Under the tail of an indoor racing quadcopter we need a bumper that takes knocks from the side and from behind before they reach the tail motor, 37 mm across, or the end of its boom, 19 mm behind the motor's axis. It lies flat against the boom's underside, where the motor's four M3 screws pass through it on a 13.4 mm square about that axis, and two M3 screws of the tail leg pass through on the centreline 35.5 and 52.5 mm ahead; the leg's pad, 8 by 32.5 mm, presses it against the boom with up to 350 N on landing. The rotor above blows down past it, every gram at the tail counts, and the yearly need is 40.

On landing the guard carries little: the leg squeezes it at 350 N over 8 × 32.5 mm, about 1.3 MPa on average. Phenolic laminate is strong enough for that and weighs about half as much as aluminium. A knock is the harder load. From behind, 400 N on the middle of the rim, 5.5 mm wide across a 40 mm window, gives 400 × 40 / 8 = 2,000 N mm on a section of 20 mm³, or 100 MPa, which is near where the laminate breaks. So a hard knock costs the guard. A flat plate 4 mm thick is routed in one go, and it's cheap to replace after a hard knock.

The outline is a kite, 99 mm wide at the motor. It reaches about 31 mm past the motor on each side and 21 mm past the end of the boom, so an obstacle that passes under the propeller and reaches down to the guard meets it before the motor or the boom. The flat plate can't stop a bar that comes in above it, in the 37 mm up to the propeller: that one strikes the boom or the motor. So the need is met only in part: the guard must also get a wall that stands up from its rim behind and beside the motor, about 30 mm high, which leaves some 5 mm to the blades. The wall's weight and its hold on the rim are still to be worked out.

Five windows cut weight and let the rotor's air through. They leave a rim about 5.5 to 7.5 mm wide and a solid spine 32 mm wide under the boom, where all the screws and the leg's pad bear. An 8 mm hole lies under the motor's shaft.

CAD program (build123d, mm):

```python
"""Tail guard. The motor's axis is at x = 0, y = -270, the nose lies toward +y, and the top face, z = 4, meets the boom."""

import math
from build123d import *

REAR_Y = -270
MOTOR_CIRCLE = 19  # standard 19 x 19 motor foot: four M3 on a 19 mm bolt circle
MOTOR_HOLES = MOTOR_CIRCLE / math.sqrt(2)
GUARD_T = 4
M3_HOLE = 3.2
SHAFT_HOLE = 8
CORNER_R = 2


def pairs(*places):
    """Each place and its twin on the left."""
    return [(side * x, *rest) for x, *rest in places for side in (1, -1)]


def whole(half):
    """A symmetric outline from its right half."""
    return [*half, *((-x, y) for x, y in reversed(half) if x)]


def square(x, y, side):
    return pairs((side / 2, y - side / 2), (side / 2, y + side / 2)) if not x else [(x + dx, y + dy) for dx in (-side / 2, side / 2) for dy in (-side / 2, side / 2)]


GUARD_HALF = [(16, -208), (50, -269.5), (28, -310)]
GUARD_SIDE_WINDOWS = [[(16, -238), (26, -238), (40, -266), (16, -266)], [(17, -272), (40, -272), (29, -295), (17, -281)]]
GUARD_REAR_WINDOW = [(9, -291), (20, -304.5)]
LEG_SCREW = 8.5
TAIL_LEG_Y = -226
TAIL_LEG_SCREWS = [(0, TAIL_LEG_Y + side * LEG_SCREW) for side in (-1, 1)]


def outline(points, radius=CORNER_R):
    """A polygon with rounded corners."""
    with BuildSketch() as sketch:
        Polygon(*points, align=None)
        fillet(sketch.vertices(), radius)
    return sketch.sketch


def at(height, places):
    return [(x, y, height) for x, y, *_ in places]


with BuildPart() as guard:
    with BuildSketch():
        add(outline(whole(GUARD_HALF), 4))
        windows = [outline(points) for points in GUARD_SIDE_WINDOWS]
        add([*windows, *(window.mirror(Plane.YZ) for window in windows), outline(whole(GUARD_REAR_WINDOW))], mode=Mode.SUBTRACT)
    extrude(amount=GUARD_T)
    with Locations(*at(GUARD_T, TAIL_LEG_SCREWS + square(0, REAR_Y, MOTOR_HOLES))):
        Hole(M3_HOLE / 2)
    with Locations((0, REAR_Y, GUARD_T)):
        Hole(SHAFT_HOLE / 2)

result = guard.part
```
